We need a pull handle for the door of a benchtop vacuum oven, 300 a year.

The door's face is painted steel sheet, 2.5 mm thick. It has two 5.5 mm holes, one 128 mm above the other, and both can be reached from inside the door. Take the line through them as datum. The face is flat for 14 mm towards the door's free edge. On the other side a window guard begins at 54 mm. The handle may stand out by up to 110 mm before the oven grows too deep for its bench.

A whole adult hand, also in a work glove, must close round it. Normal opening takes 20 to 60 N. The worst case comes with the door fully open against its stops, when someone pulls on with 150 N, straight away from the face. The handle must not bend permanently. It lives indoors and is wiped with alcohol.

A single bent rod does this job with no welds. I use 10 mm stainless 304, which needs no paint that hands and alcohol would wear off.

The legs stand 128 mm apart, on the door's holes. The grip's centre line is 45 mm from the face, which leaves 40 mm behind it for gloved fingers. Both bends have a 16 mm centre-line radius and lie in one plane, so 128 - 2 x 16 = 96 mm of the grip is straight. Between the legs 118 mm are free, enough for four gloved fingers.

With 150 N in the middle, and no help counted from the legs, the grip sees (150 x 128 / 4) / 98 = 49 MPa. The proof stress is about 205 MPa.

Each leg's end is drilled and tapped M5, 13 mm deep, for a screw from inside the door, so no fixing shows in front. The 10 mm rod leaves 2.5 mm of wall round the thread, and the hole ends well within the leg's 29 mm straight part.

The model, in OpenSCAD:

```openscad
// Door handle.

$fn = 96;

HANDLE_D = 10;
HANDLE_SPAN = 128;
HANDLE_H = 45;
HANDLE_R = 16;
HANDLE_TAP = 13;
TAP_D = 5;
eps = 0.01;

module rod(d, z0, z1) {
    translate([0, 0, z0])
        cylinder(d = d, h = z1 - z0);
}

// quarter bend from the top of a leg to the end of the grip
module bend(radius, d) {
    rotate([90, 0, 90])
        rotate_extrude(angle = 90)
            translate([radius, 0])
                circle(d = d);
}

module handle() {
    grip = HANDLE_SPAN - 2 * HANDLE_R;

    translate([0, 0, HANDLE_H])
        rotate([90, 0, 0])
            cylinder(d = HANDLE_D, h = grip + 2 * eps, center = true);

    for (side = [0, 1])
        mirror([0, side, 0]) {
            translate([0, HANDLE_SPAN / 2, 0])
                rod(HANDLE_D, 0, HANDLE_H - HANDLE_R + eps);
            translate([0, grip / 2, HANDLE_H - HANDLE_R])
                bend(HANDLE_R, HANDLE_D);
        }
}

difference() {
    handle();
    for (y = [-HANDLE_SPAN / 2, HANDLE_SPAN / 2])
        translate([0, y, 0])
            rod(TAP_D, -eps, HANDLE_TAP);
}
```
